Rapid traverse on a milling-table power feed runs only while a finger holds this button in the middle of the direction knob, with under 10 N; 5,000 are needed a year, exposed to coolant splash. On the knob's axis, with z = 0 at the panel's mounting face and outward positive, the knob has a recess at least 11 mm across from z = 24.9 down to a seat at 19.3, then a 7 mm spring pocket to z = 12 and a 4.3 mm hole; behind it a cam with a bore of at least 4.2 mm ends at z = −11.5. A 6.5 mm spring of 0.55 mm wire gives 4 N at 9.5 mm length and 0.9 N more for each further millimetre, and the switch plunger behind, tip at z = −14.95, needs 0.8 mm travel and 1.5 N.

Head and stem are one ABS moulding. It is moulded lying down and parted through its axis, so the groove near the stem's end needs no slide. That groove is 3.2 mm across and takes an E-clip, which rests on the back of the cam and holds the button in against its spring.

The 4 mm stem ends at z = −13.6, so it moves 1.35 mm before it meets the plunger. After 2.2 mm the 10 mm head lands on the knob's seat with the switch pressed by 0.85 mm, and a harder push goes into the knob, not the switch. Fully pressed it takes 4 + 2.2 × 0.9 + 1.5 = 7.5 N, under the 10 N allowed.

The domed top stands about 1 mm above the recess's rim. That is less than the free travel, so a flat object leaning on the knob cannot start the rapid traverse, while a fingertip can follow the button in.

CAD program (build123d, mm):

```python
"""Rapid button."""

from build123d import *

KNOB_TOP = 25
CAM_Z = -9
CAM_T = 2.5
BUTTON_D = 10
BUTTON_Z = 21.5
STEM_D = 4
STEM_END = -13.6

r, head, groove = STEM_D / 2, BUTTON_D / 2, CAM_Z - CAM_T
with BuildPart() as button:
    with BuildSketch(Plane.XZ):
        with BuildLine():
            side = Polyline((0, KNOB_TOP + 0.9), (0, STEM_END), (r - 0.3, STEM_END), (r, STEM_END + 0.3), (r, groove - 0.65), (1.6, groove - 0.65), (1.6, groove),
                            (r, groove), (r, BUTTON_Z - 0.05), (head, BUTTON_Z), (head, KNOB_TOP))
            RadiusArc(side @ 1, side @ 0, -15)
        make_face()
    revolve(axis=Axis.Z)

result = button.part
```
